Two throwing wheels in a dog ball launcher each run on a part that joins the wheel's moulded hub to the motor's shaft and to an upper bearing, at up to 3,800 rpm and with saliva about. Along the axis from the wheel's mid-plane, the hub grips from −13 to 13 mm, a 5 x 16 x 5 mm ball bearing sits from 18 to 23 mm, and the motor's 3.175 mm shaft ends at −9.5 mm, with a flat 1.2 mm from its axis over the last 11 mm and the motor's boss up to −21.5 mm. Every throw pushes the wheel sideways with 160 N, of which the bearing takes 89 N, and the motor gives 0.07 N m; the yearly need is 60,000.

Bearing seat and shaft bore must run true to each other at 3,800 rpm, so this is a turned part. Stainless 303 cuts freely and stands saliva without plating.

The body is 10 mm in diameter and runs from −20.5 mm, 1 mm clear of the motor's boss. Its 3.2 mm bore is 11 mm deep and ends in a step down to 2.8 mm. That step stops on the shaft's end and sets the wheel's height without a gauge. An M3 set screw at −17.5 mm bears on the shaft's flat and carries the torque. From the body to the hub a straight knurl carries it, from −7 to 7 mm: 39 grooves, 0.3 mm deep at 0.8 mm pitch, which the hub's plastic fills. They end inside the hub, so it can't slide along them either. On a smooth body only the moulding's shrinkage would keep the hub from turning or sliding.

At the top the body steps down to a 7 mm shoulder, which touches only the bearing's inner ring. The seat above it is 5.005 mm, a light press fit. Bending there is 89 N x 2.5 mm = 220 N mm, or 18 MPa on a 5 mm section, which is low for this steel.

Chamfers at both ends lead the shaft into the bore and the bearing on to its seat.

CAD program (CadQuery, mm):

```python
"""Arbor."""

import cadquery as cq

ARBOR_D, ARBOR_FOOT, ARBOR_BORE, ARBOR_DRILL, ARBOR_BORE_RUNOUT = 10, -20.5, 3.2, 2.8, 1.1
KNURL_L, KNURL_GROOVES, KNURL_DEPTH = 14, 39, 0.3  # straight, 0.8 mm pitch, ARBOR_D over its crests
SET_SCREW_Z = -17.5
BEARING_Z, JOURNAL_D, SHOULDER_D, SHOULDER_L = 18, 5.005, 7, 2  # a k5 seat, ground
BEARING_W = 5
SHAFT_L = 16
CARRIER_DEPTH = 25.5
ARBOR_BORE_L = SHAFT_L - CARRIER_DEPTH - ARBOR_FOOT  # the bore's step stops on the shaft's end, 1 mm before the arbor would meet the motor
ARBOR_TOP = BEARING_Z + BEARING_W + 1
ARBOR_CHAMFER = 0.5

c, step, bore = ARBOR_CHAMFER, BEARING_Z - SHOULDER_L, ARBOR_FOOT + ARBOR_BORE_L
arbor = (
    cq.Workplane("XZ")
    .polyline([
        (ARBOR_BORE / 2 + 0.3, ARBOR_FOOT), (ARBOR_D / 2 - c, ARBOR_FOOT), (ARBOR_D / 2, ARBOR_FOOT + c), (ARBOR_D / 2, step - c),
        (ARBOR_D / 2 - c, step), (SHOULDER_D / 2, step), (SHOULDER_D / 2, BEARING_Z), (JOURNAL_D / 2, BEARING_Z),
        (JOURNAL_D / 2, ARBOR_TOP - c), (JOURNAL_D / 2 - c, ARBOR_TOP), (0, ARBOR_TOP), (0, bore + ARBOR_BORE_RUNOUT + 0.85),
        (ARBOR_DRILL / 2, bore + ARBOR_BORE_RUNOUT), (ARBOR_DRILL / 2, bore), (ARBOR_BORE / 2, bore),
        (ARBOR_BORE / 2, ARBOR_FOOT + 0.3),
    ])
    .close()
    .revolve(360, (0, 0), (0, 1))
)

# the knurl's V grooves end inside the moulded hub, and keep it from turning and sliding
grooves = (
    cq.Workplane("XY", origin=(0, 0, -KNURL_L / 2))
    .polarArray(ARBOR_D / 2, 180 / KNURL_GROOVES, 360, KNURL_GROOVES)
    .polygon(4, 2 * KNURL_DEPTH)
    .extrude(KNURL_L)
)
set_screw = cq.Workplane("YZ", origin=(0, 0, SET_SCREW_Z)).circle(1.5).extrude(-ARBOR_D)  # M3

result = arbor.cut(grooves).cut(set_screw)
```
